The 3 mm ABS front covers of a reception robot hang on level metal plates, 5 mm thick, at ten places. At each one a small piece joins the inside of the near-upright cover wall to the face of the plate, where an M4 thread lies 26 mm in from the wall. Nothing may show on the outside of the cover. When a suitcase hits the cover, one joint may take 100 N up or down at the wall. Indoors, 10 to 35 °C. With ten in each of 600 robots, 6,000 are needed a year.

Bonding to the cover and screwing to the plate keeps the outside clean. ABS matches the cover, so one adhesive suits both faces and they grow alike with heat.

The piece is a plain block, 20 × 12 × 34 mm, sawn from bar and drilled in a jig. It has no left or right, so the same block fits all ten places.

The 20 × 12 mm end is the bond: 100 N over 240 mm² is 0.4 MPa in shear. The weakest section is at the screw hole, 26 mm from the load. There 2.6 N m acts on (20 − 4.5) × 12² / 6 = 372 mm³, which gives 7 MPa against about 40 MPa for ABS.

The 4.5 mm hole lets the screw find its thread when the cover sits slightly off. Beyond its centre the block runs on for 8 mm.

The part in CadQuery (millimetres):

```python
"""Shell lug, stood on its bonded end: z runs inward from the cover's wall, and y is upright in the robot."""

import cadquery as cq

LUG = (20, 12, 34)
LUG_HOLE = 26
CLEAR = {3: 3.4, 4: 4.5, 5: 5.5, 6: 6.6}

result = (
    cq.Workplane("XY")
    .box(*LUG, centered=(True, True, False))
    .faces(">Y")
    .workplane(origin=(0, 0, LUG_HOLE))
    .hole(CLEAR[4])
)
```
